- Takes a motor's torque and drives a bronze worm wheel at 30:1.
- Positions are along the shaft from the wheel's middle, positive towards the motor.
- Wheel: axis 50 mm away, 30 teeth, pitch diameter 75.4 mm, module 2.5, pressure angle 25°, for one right-hand start. Nearest tooth tip 9.8 mm from the shaft's axis; the shaft enters past it, tail first.
- Motor shaft: 19 mm, reaching in to 40 mm, 6 mm key, keyway to 21.8 mm.
- Front bearing: bore 30 mm, 40 to 53 mm, takes thrust both ways; 1 mm shim and circlip outside it.
- Lip seal on 30 mm, 59 to 66 mm.
- Rear bearing: bore 15 mm, −48 to −37 mm, pressed on last.
- 3.95 N m at 1,400 rpm; thrust 2,230 N, separating force 1,040 N; in oil.
- 30,000 a year, no thread grinding available.

The thread slides on bronze all day, so it must be hard and smooth. Nitriding 31CrMoV9 needs no quench, so a thread cut to size stays true and only needs polishing. The shaft is turned from bar; journals and socket are ground afterwards.

The wheel fixes the pitch diameter at 100 − 75.4 = 24.6 mm and the lead at 7.9 mm. The root is 18.6 mm thick. About 38 N m of bending there gives 60 MPa.

The motor shaft slides into a keyed socket inside the 30 mm journal. A chip groove ends the keyway and leaves 2.0 mm of wall under the grinding undercut. With thrust on the circlip, that ring carries 2,230 N at about 13 MPa.

A 36 mm collar meets the front bearing. The rear bearing's collar is only 19.2 mm, so it passes the wheel with 0.2 mm to spare. Circlip grooves hold both bearings.

The part in build123d (millimetres):

```python
"""Worm shaft."""

import math
from build123d import *

CENTRES = 50
WORM_TURN = -15
PRESS = 0.01
EDGE = 0.5
UNDERCUT, UNDERCUT_W = 0.25, 1.5  # the grinding wheel's run-out at a shoulder
MODULE = 2.5
TEETH = 30
PRESSURE_ANGLE = 25
HELIX = 5.83
WHEEL_PITCH_D = MODULE * TEETH / math.cos(math.radians(HELIX))
WORM_PITCH_D = 2 * CENTRES - WHEEL_PITCH_D
WORM_D, WORM_ROOT_D = WORM_PITCH_D + 2 * MODULE, WORM_PITCH_D - 2.4 * MODULE
LEAD = math.pi * WHEEL_PITCH_D / TEETH
INPUT_BEARING = (30, 55, 13)
REAR_BEARING = (15, 35, 11)
WORM_SHIM = (30, 42, 1)  # DIN 988; picked to fill the room between inner ring and circlip
INPUT_CLIP, REAR_CLIP = (28.6, 1.5, 3.5, 5), (14.3, 1, 2.2, 3.6)  # DIN 471: groove, thickness, back, lug
CLIP_PLAY = 0.1
INPUT_BEARING_AT = 40
REAR_BEARING_AT = -48
INPUT_SHIM_AT = INPUT_BEARING_AT + INPUT_BEARING[2]
REAR_SHOULDER = REAR_BEARING_AT + REAR_BEARING[2]
INPUT_CLIP_AT = INPUT_SHIM_AT + WORM_SHIM[2]
REAR_CLIP_AT = REAR_BEARING_AT - REAR_CLIP[1]
WORM_END, WORM_TAIL, SOCKET_D, SOCKET_FLOOR, WORM_KEY = 73, -51.5, 19.04, 38, (6, 12.3)  # 19 E8: the motor's j6 shaft always slides in
WORM_NOSE = 1.3  # DIN 3760 lead-in for the seal
RELIEF_D, RELIEF_W = 25.5, 4  # chip room under the keyway
COLLAR_D, COLLAR_FROM, CONE_FROM, NECK_D, REAR_COLLAR_D = 36, 34, 27, 18.4, 19.2  # the rear collar passes the wheel's throat
THREAD_HALF, THREAD_RUN_OUT = 16, 20


def tan(degrees):
    return math.tan(math.radians(degrees))


def turned(points, mode=Mode.ADD, on=Plane.XY):
    """Revolves a closed (radius, height) outline about the normal of a plane."""
    with BuildSketch(Plane(on.origin, on.x_dir, -on.y_dir), mode=Mode.PRIVATE) as outline:
        Polygon(*points, align=None)
    return revolve(outline.sketch, Axis(on.origin, on.z_dir), mode=mode)


def solid(points):
    """Closes a (radius, height) contour along the axis."""
    return [(0, points[0][1]), *points, (0, points[-1][1])]


def groove(floor_d, start, width):
    r = floor_d / 2
    turned([(r, start), (r + 2, start), (r + 2, start + width), (r, start + width)], Mode.SUBTRACT)


def keyway(width, floor, start, end):
    with Locations((0, 0, start)):
        Box(floor, width, end - start, align=(Align.MIN, Align.CENTER, Align.MIN), mode=Mode.SUBTRACT)


def worm_contour(stock=0):
    """The worm shaft from its tail to its socket, with grinding stock on the journals (shaft seats 6202 and 6006, k6)."""
    rear, front = (REAR_BEARING[0] + PRESS) / 2 + stock, (INPUT_BEARING[0] + PRESS) / 2 + stock
    shoulder, neck, lead = REAR_SHOULDER, NECK_D / 2, WORM_NOSE + stock
    return [(rear - EDGE - stock, WORM_TAIL), (rear, WORM_TAIL + EDGE + stock), (rear, shoulder),
            (REAR_COLLAR_D / 2, shoulder), (REAR_COLLAR_D / 2, shoulder + 3), (neck, -CONE_FROM),
            (neck, -THREAD_RUN_OUT), (WORM_D / 2, -THREAD_HALF), (WORM_D / 2, THREAD_HALF), (neck, THREAD_RUN_OUT + 2),
            (neck, CONE_FROM), (COLLAR_D / 2, COLLAR_FROM), (COLLAR_D / 2, INPUT_BEARING_AT),
            (front, INPUT_BEARING_AT), (front, WORM_END - lead / tan(25)), (front - lead, WORM_END)]


def groove_width(diameter):
    """The width of the worm's groove at a diameter."""
    return LEAD / 2 + (diameter - WORM_PITCH_D) * tan(PRESSURE_ANGLE)


with BuildPart() as one_turn:
    with BuildLine() as path:
        Helix(LEAD, LEAD, WORM_PITCH_D / 2)
    with BuildSketch(Plane.XZ):
        Polygon(*[(d / 2, side * groove_width(d) / 2)
                  for d, side in ((WORM_ROOT_D, -1), (WORM_D + 1, -1), (WORM_D + 1, 1), (WORM_ROOT_D, 1))], align=None)
    sweep(path=path.line, is_frenet=True)
with BuildPart() as worm:
    turned(solid(worm_contour()))
    for turn in range(-3, 3):
        with Locations(Pos(Z=turn * LEAD) * Rot(Z=-90 - WORM_TURN)):  # a groove faces the wheel's top tooth
            add(one_turn.part, mode=Mode.SUBTRACT)
    r, relief = SOCKET_D / 2, SOCKET_FLOOR + RELIEF_W
    turned(solid([(r + EDGE, WORM_END), (r, WORM_END - EDGE), (r, relief), (RELIEF_D / 2, relief), (RELIEF_D / 2, SOCKET_FLOOR)]),
           Mode.SUBTRACT)
    keyway(*WORM_KEY, relief, WORM_END)
    for (d, t, *_), at in ((INPUT_CLIP, INPUT_CLIP_AT), (REAR_CLIP, REAR_CLIP_AT)):
        groove(d, at - CLIP_PLAY, t + CLIP_PLAY)
    groove(INPUT_BEARING[0] - 2 * UNDERCUT, INPUT_BEARING_AT, UNDERCUT_W)
    groove(REAR_BEARING[0] - 2 * UNDERCUT, REAR_SHOULDER, -UNDERCUT_W)

result = worm.part
```
